- Lower half of the U-shaped carrier in which a drone's camera head tilts.
- Datum: the seam, at the height of the tilt axis (along x at y 17); y forward, z down; left and right as seen from below.
- Upper half: screw bosses at (±13.5, −2.5) and (±14.8, 23.1) for 1.4 mm screws; 1.3 mm pins at (±9, −4.4), 1.4 mm high.
- Head: 22 mm wide, tilts 90°. Left trunnion 4 mm, out to x −14.2. Its stop lug, 2.6 mm wide and 5.2 mm long, points down with the head level and swings rearward.
- Right trunnion: must not turn; horizontal flats 2.4 mm apart, out to x 15.4.
- Foam washer round the right trunnion, 7 mm across and 1 mm thick, squeezed to 0.6 mm between head and cheek.
- Position sensor, 7 x 7 x 2.2 mm, centred at x −15.5 on the axis.
- Second camera: 6.5 mm square, 5 mm lens, looks down at (0, −2.5).
- Drive torque peaks at 15 mN m. Ground lies at z 17.
- 200,000 are needed each year.

Splitting the carrier through the tilt axis lets the head, with its sensor, be laid in from one side; this piece then traps them. It is a hollow ABS moulding with 1.2 mm walls, 6.5 mm deep, with round cheeks of 8 mm radius about the axis. That leaves 9 mm to the ground.

The left cheek has half a bore with 0.1 mm of play for the trunnion. Beside it, toward the head, lies a notch whose edge stops the lug when the head is level. In the right cheek the seat for the flats is slightly tight: closed, both halves pinch them by 0.04 mm, so the fixed trunnion has no play.

Ribs hold the sensor, and two more form a pocket for the second camera behind a 5.2 mm window. Four screw wells are sunk from outside. The front two run out through the cheeks, which avoids a thin edge that would mould badly. All of it draws in one direction, without slides.

CAD program (CadQuery, mm):

```python
"""Carrier cover."""

import math
import cadquery as cq

WALL = 1.2
DRAFT = 1
CLEAR_D = 1.6
WELL_D = 2.6
WELL_BOSS_D = 4.4
TILT_Y = 17
CARRIER_X, CARRIER_Y, CARRIER_H, CARRIER_R = 16.8, -8.4, 6.5, 4  # half width, rear face, half height, corner radius
GAP_X, GAP_Y, GAP_R = 11.6, 2.5, 3.2  # the opening for the head
CHEEK_X, CHEEK_R, CHEEK_BLEND = 18.2, 8, 4
ROLL_DISC_D, ROLL_DISC_Y = 12.2, -10.8
FLOW_Y, FLOW_LENS_D, FLOW_BODY = -2.5, 5, (6.5, 3.6)
COVER_SCREWS = ((13.5, FLOW_Y), (14.8, 23.1))
VENT_AT, VENT_D = (13.8, -5.6), 1.7
PIN_AT = (9, -4.4)
TRUNNION_D, TRUNNION_PLAY, BEARING_X = 4, 0.1, -14.2  # the left bearing is a full bore behind the stop lug, out to BEARING_X
KEY_FLATS, KEY_PINCH, KEY_X = 2.4, 0.04, 15.4
WASHER_D = 7
LUG_W = 2.6
LUG_R = 5.2
SENSOR = (2.2, 7, 7)
SENSOR_X = -15.5


def lean(height, degrees=DRAFT):
    return abs(height) * math.tan(math.radians(degrees))


def pin(d, tip, root, degrees=DRAFT):
    """A boss or core pin along z: d across at its tip, wider by the draft at its root."""
    cone = cq.Solid.makeCone(
        d / 2, d / 2 + lean(root - tip, degrees), abs(root - tip), cq.Vector(0, 0, tip), cq.Vector(0, 0, root - tip)
    )
    return cq.Workplane(obj=cone)


def block(x, y, tip, root, r=0.0, degrees=DRAFT):
    """A rib, pad or pocket along z: x and y are its extents at its tip; it widens by the draft toward its root."""
    sections = []
    for z, more in ((tip, 0), (root, lean(root - tip, degrees))):
        section = cq.Sketch().rect(abs(x[1] - x[0]) + 2 * more, abs(y[1] - y[0]) + 2 * more)
        if r:
            section = section.vertices().fillet(r + more)
        sections.append(section.moved(cq.Location((sum(x) / 2, sum(y) / 2, z))))
    return cq.Workplane("XY").placeSketch(*sections).loft(ruled=True)


def span(width, middle=0.0):
    return middle - width / 2, middle + width / 2


def both(x, y):
    return [(x, y), (-x, y)]


def placed(part, places):
    """Copies of a part, one at each place."""
    return cq.Workplane("XY").pushPoints(places).eachpoint(lambda loc: part.val().moved(loc))


def carrier_body(inset=0.0, past=0.0):
    """Half of the U-shaped carrier, from its seam at z = 0, with its round cheeks and the disc that imitates a roll motor."""
    height = CARRIER_H - inset
    body = (
        block(span(2 * (CARRIER_X - inset)), (CARRIER_Y + inset, TILT_Y + CARRIER_R), height, -2, CARRIER_R - inset)
        .faces(">Z")
        .edges()
        .fillet(1.5 - inset)
        .intersect(cq.Workplane("XY").box(100, 100, 100).translate((0, TILT_Y - 1 - 50, 0)))
    )

    x, r = CHEEK_X - inset, CHEEK_R - inset
    cheeks = (
        cq.Sketch()
        .polygon([(-x, 0), (x, 0), (x, 1), (x - 0.3, r), (0.3 - x, r), (-x, 1), (-x, 0)])
        .vertices(">Y")
        .fillet(1 - 0.6 * inset)
    )
    body = body.union(
        cq.Workplane("XY", origin=(0, TILT_Y, 0)).placeSketch(cheeks).revolve(360, (0, 0, 0), (1, 0, 0))
    )

    if not inset:  # the cheeks rise from the flat in a blend
        reach = math.sqrt((r + CHEEK_BLEND) ** 2 - (height + CHEEK_BLEND) ** 2)
        centre = (TILT_Y - reach, height + CHEEK_BLEND)
        blend = (
            cq.Sketch()
            .polygon([(TILT_Y, 0), centre, (centre[0], 0), (TILT_Y, 0)])
            .push([centre])
            .circle(CHEEK_BLEND, mode="s")
        )
        body = body.union(cq.Workplane("YZ").placeSketch(blend).extrude(CARRIER_X - 1.5, both=True))

    y, r = ROLL_DISC_Y + inset, ROLL_DISC_D / 2 - inset
    disc = (
        cq.Sketch()
        .polygon([(0, y), (1, y), (r, y + 0.25), (r, CARRIER_Y + 2), (0, CARRIER_Y + 2), (0, y)])
        .vertices(cq.NearestToPointSelector((r, y + 0.25, 0)))
        .fillet(0.6 - 0.3 * inset)
    )
    body = body.union(cq.Workplane("XY").placeSketch(disc).revolve(360, (0, 0, 0), (0, 1, 0)))

    return body.cut(
        block(span(2 * (GAP_X + inset) - 0.04), (GAP_Y - inset, 40), -2.5, 10, GAP_R + inset, 0.7)
    ).intersect(cq.Workplane("XY").box(100, 100, 50, centered=(True, True, False)).translate((0, 0, -past)))


def cover_screw_places():
    return [place for x, y in COVER_SCREWS for place in both(x, y)]


def trunnion_seats():
    """Notches in the cheeks. Left: the stop lug's quadrant, and behind it a bore that closes all round the trunnion. Right: the seat that pinches the fixed trunnion's flats."""
    half = LUG_W / 2 + 0.02
    left = (-GAP_X + 0.3, TILT_Y, 0)
    quadrant = (
        cq.Sketch()
        .circle(LUG_R + 0.4)
        .polygon(
            [
                (-CHEEK_R, -half),
                (half + 0.06, -half),
                (half - 0.02, CHEEK_R),
                (-CHEEK_R, CHEEK_R),
                (-CHEEK_R, -half),
            ],
            mode="i",
        )
    )
    bore = (
        cq.Workplane("YZ", origin=left)
        .circle((TRUNNION_D + TRUNNION_PLAY) / 2)
        .extrude(BEARING_X + GAP_X - 0.6)
    )
    key = block(span(TRUNNION_D), span(KEY_FLATS - KEY_PINCH), KEY_X + 0.2, GAP_X - 0.3, degrees=0.5)
    axis = cq.Location(cq.Plane.named("YZ", (0, TILT_Y, 0)))
    lead_in = (  # lead-in for the foam washer
        cq.Workplane("XZ", origin=(0, TILT_Y, 0))
        .polyline([(GAP_X - 0.3, -1), (GAP_X + 0.45, 0), (GAP_X - 0.3, 1)])
        .close()
        .extrude(WASHER_D / 2 + 0.2, both=True)
    )
    return (
        cq.Workplane("YZ", origin=left)
        .placeSketch(quadrant)
        .extrude(-WALL - 0.6)
        .intersect(block((-GAP_X - WALL - 0.1, 0), span(20, TILT_Y), 6, -6, degrees=0.5))
        .union(bore)
        .union(cq.Workplane(obj=key.val().moved(axis)))
        .union(lead_in)
    )


def carrier_room():
    room = carrier_body(WALL, 1)
    room = room.cut(placed(pin(WELL_BOSS_D + 0.6, 0, 8), cover_screw_places()))
    room = room.cut(block((BEARING_X, -GAP_X - 1), (TILT_Y - 3.8, COVER_SCREWS[1][1] - 1), 0, 8, degrees=0.5))  # left bearing
    for y in (TILT_Y - 2.6, TILT_Y + 2.6):  # cradle for the sensor
        room = room.cut(
            block(span(5.4, -14.9), span(1.1, y), 1.6, 8).cut(
                block((SENSOR_X - SENSOR[0] / 2 - 0.05, -GAP_X), span(4, y), SENSOR[2] / 2 + 0.03, 0)
            )
        )
    return room.cut(block(span(1, KEY_X - 0.7), span(7.4, TILT_Y), 0, 8))  # second seat for the key


roof = CARRIER_H - WALL
cover = carrier_body().cut(carrier_room()).cut(trunnion_seats())

# pocket of the downward camera
cover = cover.union(placed(block(span(1), span(5), roof - 2.4, roof + 0.3), both(FLOW_BODY[0] / 2 + 0.6, FLOW_Y)))

cover = cover.union(placed(pin(3.5, 0, roof + 0.3), both(*PIN_AT)))
cover = cover.cut(placed(pin(1.4, 4, -1, 0.5), both(*PIN_AT)))

cover = cover.cut(placed(pin(WELL_D, WALL, CHEEK_R + 1, 0.6), cover_screw_places()))
cover = cover.cut(placed(pin(CLEAR_D, 2, -1, 0.5), cover_screw_places()))

# the front wells run out of the cheeks, with no feather edge
cover = cover.cut(placed(block(span(WELL_D - 0.6), (0, 3), WALL, CHEEK_R), both(*COVER_SCREWS[1])))

cover = cover.cut(placed(pin(FLOW_LENS_D + 0.2, CARRIER_H + 0.5, roof - 0.1), [(0, FLOW_Y)]))
cover = cover.cut(placed(pin(VENT_D, CARRIER_H + 0.5, -1, 0.5), both(*VENT_AT)))

result = cover
```
